Between a rotary table's pinion and its output disc sits a hub that also carries the main bearing. Heights are from the bearing's lower face.

- Bearing: 30 x 42 x 7 mm. The inner ring is 34.2 mm outside, with a rubber seal beyond. The disc will press on the ring's top, and the hub must support it from below.
- Pinion: a ground seat of 15.03 mm from 5 below to 10 above, with a shoulder at its foot. Its key is 3 mm wide and reaches 8.7 mm from the axis.
- The disc is fixed from above and must always return to the same angle. Its holes will follow the hub's.
- Chamber: 38.5 mm across, down to 5.5 below.
- Torque 2.7 N m, at worst 3.8; 370 N down and 200 N up on the disc.
- 200 a year.

The hub joins three pieces within 12 mm of height. I turn it from C45, with bearing seat and bore in one chucking so that they run true to each other.

A flange 33.5 mm across and 5 mm thick supports the inner ring but stays inside its 34.2 mm edge, away from the seal. The journal is 29.98 mm, a little small because the pinion's press fit swells it. It ends 0.15 mm below the ring's top, so the disc clamps the ring before it could touch the hub.

The 15 mm bore is pressed on the pinion, and a broached keyway, 3.02 mm wide, backs up the press fit. Six M4 threads hold the disc. At 11.25 mm radius they are in the middle of the wall, with 1.75 mm on either side. A 3 mm dowel on the same circle, opposite the keyway, fixes the angle.

The model, in CadQuery:

```python
"""Bearing hub; its axis is z, and the bearing's lower face is at z = 36."""

import math
import cadquery as cq

BREAK, LEAD = 0.3, 0.5  # broken edges; lead-in of bores and shaft ends
DRILL_POINT = 140

LARGE_BEARING, LARGE_BEARING_Z = (30, 42, 7), 36  # 6806-2RS
NIP = 0.15  # the bearing's inner ring stands this far above the hub, so that the disc clamps it
LARGE_BEARING_TOP = LARGE_BEARING_Z + LARGE_BEARING[2]
HUB_Z = 31
PINION_SEAT = 15
KEY_W = 3
KEYWAY_W, KEYWAY_TOP = KEY_W + 0.02, PINION_SEAT / 2 + 1.4
HUB_D, HUB_SCREW_R, HUB_JOURNAL, HUB_TOP = 33.5, 11.25, LARGE_BEARING[0] - 0.02, LARGE_BEARING_TOP - NIP  # the pinion's press swells the journal by 0.01
HUB_THREAD_D = 4
HUB_DOWEL_D, HUB_DOWEL_DEPTH = 2.98, 5
DOWEL_DRILL_D, DOWEL_DRILL_DEPTH = 2.8, HUB_DOWEL_DEPTH + 0.6

# Flange, journal and bore
hub = (
    cq.Workplane("XY", origin=(0, 0, HUB_Z))
    .circle(HUB_D / 2)
    .extrude(LARGE_BEARING_Z - HUB_Z)
    .faces(">Z")
    .workplane()
    .circle(HUB_JOURNAL / 2)
    .extrude(HUB_TOP - LARGE_BEARING_Z)
    .faces(">Z")
    .workplane()
    .hole(PINION_SEAT)
)
inner, outer = cq.selectors.RadiusNthSelector(0), cq.selectors.RadiusNthSelector(-1)
hub = hub.faces("<Z").edges(outer).chamfer(BREAK)
hub = hub.faces("<Z").edges(inner).chamfer(LEAD)
hub = hub.faces(">Z").edges(outer).chamfer(LEAD)
hub = hub.faces(">Z").edges(inner).chamfer(BREAK)

# Keyway
hub = hub.cut(
    cq.Workplane("XY", origin=(0, 0, HUB_Z))
    .box(KEYWAY_TOP, KEYWAY_W, HUB_TOP - HUB_Z, centered=(False, True, False))
)

# Threaded holes
hub = (
    hub.copyWorkplane(cq.Workplane("XY", origin=(0, 0, HUB_TOP)))
    .polarArray(HUB_SCREW_R, 30, 360, 6)
    .cskHole(HUB_THREAD_D, HUB_THREAD_D + 2 * BREAK, 90)
)

# Reamed dowel hole, with its deeper pilot and drill point
r, pilot = HUB_DOWEL_D / 2, DOWEL_DRILL_D / 2
point = pilot / math.tan(math.radians(DRILL_POINT / 2))
dowel = (
    cq.Workplane("XZ", origin=(-HUB_SCREW_R, 0, HUB_TOP))
    .polyline([
        (0, 0),
        (r + BREAK, 0),
        (r, -BREAK),
        (r, -HUB_DOWEL_DEPTH),
        (pilot, -HUB_DOWEL_DEPTH),
        (pilot, -DOWEL_DRILL_DEPTH),
        (0, -DOWEL_DRILL_DEPTH - point),
    ])
    .close()
    .revolve(360, (0, 0, 0), (0, 1, 0))
)

result = hub.cut(dowel)
```
